- Joins three flat fingers to one jaw of an air gripper that picks up eggs.
- Datum: middle of the jaw's end face; y outward along the stroke, z toward the egg.
- Jaw: 10 mm along y, 14 mm wide, with two M3 threads 7 mm apart across y.
- Gripper's body: ends at z −2.
- Opposite carrier: with the jaws closed, the middle between the two lies at y −9.
- Fingers: 18 mm wide, 26 mm pitch, inner faces at y 22, top ends at z −1. Each has two M3 screws, 4 and 14 mm from its top end, 4.5 mm to either side of its centre line; seen from outside with the egg below, the upper one is on the right.
- Load: 50 N outward on one fingertip, 111.5 mm from the jaw's face.
- 1,200 a year, two per claw.

Three fingers at 26 mm pitch span 70 mm, while the jaw is only 14 mm wide. A solid bar bridges the two: 70 × 30 × 18 mm of 6061, milled in three set-ups.

Its outer face lies at y 22, where the fingers want it. The inner face is at y −8, so closed carriers stay 2 mm apart. The 18 mm thickness gives both screws of a finger a place, with 4 mm below the lower one.

A slot 1 mm deep and 14.1 mm wide fits over the jaw, so the carrier can't twist on its two screws. Their heads are sunk, clear of the egg.

The fingertip load tips the carrier over the jaw's outer edge, 5 mm from the screws: 50 × 111.5 / 5 = 1,115 N, or 560 N on each M3, well within its strength.

CAD program (CadQuery, mm):

```python
"""Carrier. Its x is the brief's y plus 22, its z the brief's z plus 1, and its y runs across.

In the names of the sizes, X is toward the egg, Y along the stroke and Z across.
"""

import cadquery as cq

PITCH = {2: 0.4, 2.5: 0.45, 3: 0.5, 4: 0.7, 5: 0.8, 6: 1, 8: 1.25}
CLEARANCE = {2: 2.4, 2.5: 2.9, 3: 3.4, 4: 4.5, 5: 5.5, 6: 6.6, 8: 9, 10: 11}
COUNTERBORE = {3: (6, 3.3), 4: (7.5, 4.2), 5: (9.5, 5.4), 6: (11, 6.5)}
THREAD_DEPTH = {  # of the blind holes
    "panel": 7.5, "base cover": 6.5, "waist": 11.5, "waist end": 11.2, "cap": 11.5, "shoulder cover": 8.2, "hub": 9.1, "crank shaft end": 10, "crank shaft flange": 6.3,
    "elbow cover": 8, "wrist cap": 7.5, "wrist hub": 6.6, "rear plate": 6.2, "top plate": 4.7, "finger": 7, "clip": 6.5, "strap": 7.5,
    "clamp ring": 10, "motor adapter": 8, "stop pad": 12, "guard": 7.3, "link bush": 11,
}
JAW_Z = 7
CARRIER_X, CARRIER_Y, CARRIER_Z = (132, 150), (14, 44), 35
CARRIER_SCREWS = [(22, -3.5), (22, 3.5)]  # x, y of the part
FINGER_PITCH = 26
FINGER_HOLES = [(4, -4.5), (14, 4.5)]  # z, y from the finger's middle


def tapped(size, depth):
    """A blind thread from x = 0 toward -x, with its core hole two pitches deeper."""
    core, floor = (size - PITCH[size]) / 2, depth + 2 * PITCH[size]
    return (
        cq.Workplane("XY")
        .polyline([(-floor - 0.6 * core, 0), (-floor, core), (-depth, core), (-depth, size / 2), (0, size / 2), (0, 0)])
        .close()
        .revolve(360, (0, 0, 0), (1, 0, 0))
    )


CARRIER_THICK, JAW_SEAT, JAW_SEAT_Z = CARRIER_X[1] - CARRIER_X[0], 1, JAW_Z + 0.05
CARRIER_LENGTH, CARRIER_MIDDLE = CARRIER_Y[1] - CARRIER_Y[0], sum(CARRIER_Y) / 2

part = (
    cq.Workplane("XY")
    .center(CARRIER_MIDDLE, 0)
    .rect(CARRIER_LENGTH, 2 * CARRIER_Z)
    .extrude(CARRIER_THICK)
)
jaw_seat = (
    cq.Workplane("XY")
    .center(CARRIER_MIDDLE, 0)
    .rect(CARRIER_LENGTH, 2 * JAW_SEAT_Z)
    .extrude(JAW_SEAT)
)
part = (
    part.cut(jaw_seat)
    .faces(">Z")
    .workplane(origin=(0, 0, 0))
    .pushPoints(CARRIER_SCREWS)
    .cboreHole(CLEARANCE[3], *COUNTERBORE[3])
)

finger_hole = tapped(3, THREAD_DEPTH["finger"])
for k in (-1, 0, 1):
    for z, y in FINGER_HOLES:
        part = part.cut(finger_hole.translate((CARRIER_Y[1], k * FINGER_PITCH + y, z)))

result = part
```
